This part closes a robot joint's motor, holds the shaft's rear bearing and carries an electronics plate, whose heat it leads to the housing; 9,000 are needed a year. In mm from the housing's end face (z 0), with its cable port at 0°, it meets an 85 H6 bore, M3 threads on a 96 circle at 86°, 206° and 326°, a 42 × 7 bearing from z −6.94, its 232 N spring to z 2.5, a winding 64 to 80.4 across to z −1.5, a brake collar of 32 turning from z 0.06 and wider brake parts from z 4, and the plate at z 17, with M3 screws on the same circle at 60°, 180° and 300° and two dowels of 3, set 5.2 beside the screws at 60° and 180°, square to the radius and toward the greater angle. A brake pin of 4 at 90°, radius 32, needs side support against 55 N; motor leads in a sleeve of 8 pass at 270°, radius 37, and bus wires beyond 44 at 0°.

Bearing, housing and plate must line up, so one piece of 6061 does all three jobs. It is turned from bar and then milled. Its spigot is a light press fit in the 85 mm bore, which leaves the bearing's seat no play, and the screws draw it in. The bearing itself slides in that seat, so that the spring can load it.

The disc is 3.5 mm thick and stays 0.5 mm under the brake's wider parts. The winding comes close, so a groove 12 mm wide and 2.5 mm deep leaves 1 mm of air above it. This leaves the spigot as a ring 1.5 mm thick. A 1 mm lip above the bearing seat backs the spring, and its 34 mm opening clears the brake collar by 1 mm all round.

Milling the raised rim away leaves three pillars, 18 mm wide and 13.5 mm high. They carry the plate's screws and dowels, and conduct its heat. Separate posts would add joints in that path.

A 4.2 mm hole guides the brake pin over 4 mm. The lead hole has a step that stops the sleeve, and a flat at 44 mm lets the bus wires by.

The model, in OpenSCAD:

```openscad
// Large end shield. Z 0 is the axis of the housing's cable port; the housing's end face, the brief's z 0, lies at z 13 here.
// Its screws draw its spigot into a light press fit, so the rear bearing's seat has no play. Its three pillars carry the inner plate, and lead the board's heat to the housing.

$fn = 96;
eps = 0.01;

PITCH = 0.5;  // M3
CLEAR = 3.4;  // M3
LEAD_IN = 0.5;
PILLAR = 13.5;
PILLAR_WIDTH = 18;
PILLAR_DEPTH = 8;
DOWEL = 3;
DOWEL_ASIDE = 5.2;
DOWEL_SUNK = 5.5;
STUD = 6;
PIN_GUIDE_D = 4.2;
SHIELD_LIP = 1;
SEAL_STOP = 1;
GUIDE_WALL = 0.5;

post_circle = 48;

// size 25 hat-type strain wave gear
gear_length = 34;
spline_face = -62;

// motor, shaft and axle
stator = 42.5;
stator_bore = 31.5;
stack = 23;
stack_rise = -1;
end_turns = 5.5;
lead_circle = 37;
lead_hole_d = 8;
winding_groove = 2.5;  // depth: the end windings reach into housing and end shield
bearing = 21;
bearing_width = 7;
seal_width = 4;
shield_spigot = 3;
shield = 3.5;

// press fits, on the radius
shield_press = 0.017;

// wave springs: on the bearings against the gear's 120 N of thrust
preload_spring_height = 2.44;

// brake, encoder and board
collar = 16;
pin_circle = 32;
board = 52;

// heights
shoulder = spline_face + gear_length;
seal_floor = shoulder + seal_width;
front_bearing = seal_floor + SEAL_STOP;
floor_z = front_bearing + bearing_width;
stack_z = floor_z + stack_rise;
winding_top = stack_z + stack + end_turns;
winding_roof = winding_top + 1;
shield_foot = winding_roof - winding_groove;
deck = shield_foot + shield_spigot;
shield_top = deck + shield;
preload_z = shield_top - SHIELD_LIP - preload_spring_height;
rear_bearing = preload_z - bearing_width;
plate_z = shield_top + PILLAR;

// the end shield's pillars and its screws
STAND_ANGLES = [60, 180, 300];
SHIELD_ANGLES = [86, 206, 326];
PIN_ANGLE = 90;
LEAD_ANGLE = 270;

// Radii of the grooves in housing and end shield that take the motor's end windings
groove_inner = stator_bore - 2.5;
groove_outer = stator - 1.5;

// The flat that lets the wires pass from the port to the board.
shield_flat = stator + 1.5;

guide_stop_d = lead_hole_d - 2 * GUIDE_WALL + 0.2;

lip = shield_top - SHIELD_LIP;
spigot = stator + shield_press;
boss = bearing + 3;
rim = board - PILLAR_DEPTH;

end_shield_section = [
    [bearing, rear_bearing, LEAD_IN],
    [boss, rear_bearing, LEAD_IN],
    [boss, shield_foot],
    [spigot, shield_foot, 0.3],
    [spigot, deck],
    [board, deck, 0.3],
    [board, plate_z, 0.3],
    [rim, plate_z, 0.3],
    [rim, shield_top],
    [collar + 1, shield_top],
    [collar + 1, lip],
    [bearing, lip]
];

function xy(p) = [p[0], p[1]];
function toward(from, to, distance) = from + (to - from) * distance / norm(to - from);

// The points of an outline whose corners are [r, z] or [r, z, chamfer].
function chamfered(corners) =
    let (n = len(corners))
    [for (i = [0 : n - 1])
        let (here = corners[i], before = corners[(i + n - 1) % n], after = corners[(i + 1) % n])
        each (len(here) == 2
            ? [here]
            : [for (other = [before, after]) toward(xy(here), xy(other), here[2])])];

module around(r, angles, z = 0) {
    for (a = angles)
        rotate([0, 0, a])
            translate([r, 0, z])
                children();
}

module bore(d, depth) {
    translate([0, 0, -depth])
        cylinder(d = d, h = depth + eps);
}

module tapped_hole(thread, tapped) {
    bore(thread, tapped);
    bore(thread - PITCH, tapped + 1.6 * PITCH);
}

// From the shield's top through its plate and spigot
module through_hole(d) {
    bore(d, shield + shield_spigot + eps);
}

module winding_groove_cut() {
    translate([0, 0, shield_foot - eps])
        linear_extrude(winding_groove + eps)
            difference() {
                circle(groove_outer, $fn = 360);
                circle(groove_inner, $fn = 360);
            }
}

// Clears the rim between the pillars
module pillar_gaps() {
    translate([0, 0, shield_top])
        linear_extrude(PILLAR + eps)
            difference() {
                circle(board + 1, $fn = 360);
                around(post_circle, STAND_ANGLES)
                    square([2 * PILLAR_DEPTH, PILLAR_WIDTH], center = true);
            }
}

module end_shield() {
    difference() {
        rotate_extrude($fn = 360)
            polygon(chamfered(end_shield_section));

        winding_groove_cut();
        pillar_gaps();

        translate([shield_flat, -board - 1, 0])
            cube([board, 2 * board + 2, plate_z + 1]);

        around(post_circle, SHIELD_ANGLES, shield_top)
            through_hole(CLEAR);

        around(post_circle, STAND_ANGLES, plate_z)
            tapped_hole(3, STUD);

        around(post_circle, [STAND_ANGLES[0], STAND_ANGLES[1]], plate_z)
            translate([0, DOWEL_ASIDE, 0]) {
                bore(DOWEL - 0.02, DOWEL_SUNK);
                bore(DOWEL - 0.2, DOWEL_SUNK + 1);
            }

        around(pin_circle, [PIN_ANGLE], shield_top)
            through_hole(PIN_GUIDE_D);

        around(lead_circle, [LEAD_ANGLE], shield_top) {
            through_hole(guide_stop_d);
            bore(lead_hole_d, shield_top - winding_roof - SHIELD_LIP);
        }
    }
}

end_shield();
```
